- Stands between the open niche and the left-hand drawers in a desk's gallery, and carries the ends of two shelves and of a valance.
- Datum: the writing shelf's top face and the gallery's front. The desk's top is 206 mm up; the back panel is 162 mm behind the front.
- Shelf and top have facing housings, 20.2 mm wide and 4.5 mm deep. They start 8 mm behind the front with rounded corners and run out at the rear.
- On the drawer side, two shelves 10 mm thick are centred 73 and 137 mm up. Their end tongues are 4 mm long, start 16 mm behind the front, and slide in from the rear.
- On the niche side, a valance 8 mm thick hangs from the top, its face 4 mm behind the front. Its tongue is 4 mm long and reaches 59 mm down.
- Load: up to 40 N of drawer contents on a shelf.
- The front edge is in full view and is to look moulded.
- 40 a year, for heated rooms.

Pine, 20 mm thick, fills the given housings and can be housed on both faces: two cuts of 4.5 mm still leave 11 mm between them. The grain stands upright, so the board swells from front to back.

The ends carry full-thickness tongues 4 mm long. They start 16 mm behind the front, well clear of the housings' rounded corners, and the square shoulder in front of them hides the joint.

On the drawer side, two housings 10.2 mm wide start 8 mm behind the front and run out at the rear, so the shelves can slide in after the upright is glued. On the niche side, a housing 8.2 mm wide runs 67 mm down from the top, leaving 8 mm below the valance's tongue for the cutter's corner.

Two vee lines 1.4 mm deep, each 4 mm in from a face, give the front edge its moulded look without a separate strip.

The model, in CadQuery:

```python
"""Left upright. Lies with its drawer side up and y toward the back; hand * x points down in the desk."""

import cadquery as cq

FIT, PLAY = 0.2, 0.5  # play across a glued joint; room for what slides, or is set between two faces
CORNER = 3.5
QUIRK_DEPTH, QUIRK_INSET = 1.5, 4  # the vee line beside a moulded edge
DEPTH = 370
HEIGHT = 1002
WRITING_Z = 760
TOP_T = 36
TOP_Z = HEIGHT - TOP_T
SHOULDER = 16
BACK_T = 18
BACK_Y = DEPTH - BACK_T
GALLERY_Y = 190
UPRIGHT_T = 20
BOARD_T = 10
HOUSING = 4
GALLERY_D, GALLERY_H = BACK_Y - GALLERY_Y, TOP_Z - WRITING_Z
MIDDLE_Z, UPPER_Z = 78, 142
BOARD_Z = (MIDDLE_Z - BOARD_T / 2, UPPER_Z - BOARD_T / 2)
VALANCE_H, VALANCE_T, VALANCE_BACK = 75, 8, 4


def board(length, width, thick, reach):
    """A board lying flat, centred in x, with a tenon at both ends that stops short of its front edge."""
    tenons = cq.Workplane("XY", origin=(0, SHOULDER, 0)).box(
        length + 2 * reach, width - SHOULDER, thick, centered=(True, False, False)
    )
    return (
        cq.Workplane("XY")
        .box(length, width, thick, centered=(True, False, False))
        .union(tenons)
        .edges("|Z")
        .edges(cq.selectors.BoxSelector((-length / 2 - 1, 1, -1), (length / 2 + 1, width - 1, thick + 1)))
        .fillet(CORNER)
    )


def recess(bottom, spots, length, width):
    return (
        cq.Workplane("XY", origin=(0, 0, bottom))
        .pushPoints(spots)
        .rect(length, width)
        .extrude(HOUSING + PLAY)
        .edges("|Z")
        .fillet(CORNER)
    )


def quirk(z):
    depth = QUIRK_DEPTH - 0.1
    return (
        cq.Workplane("YZ")
        .polyline([(0, z - QUIRK_DEPTH), (depth, z - 0.1), (depth, z + 0.1), (0, z + QUIRK_DEPTH)])
        .close()
        .extrude(GALLERY_H, both=True)
    )


hand = -1

part = board(GALLERY_H, GALLERY_D, UPRIGHT_T, HOUSING)
part = part.cut(
    recess(UPRIGHT_T - HOUSING - PLAY, [(hand * (GALLERY_H / 2 - z), GALLERY_D) for z in BOARD_Z],
           BOARD_T + FIT, 2 * GALLERY_D - SHOULDER)
)
part = part.cut(
    recess(0, [(-hand * GALLERY_H / 2, VALANCE_BACK + VALANCE_T / 2)],
           2 * VALANCE_H - SHOULDER, VALANCE_T + FIT)
)
for z in (QUIRK_INSET, UPRIGHT_T - QUIRK_INSET):
    part = part.cut(quirk(z))

result = part
```
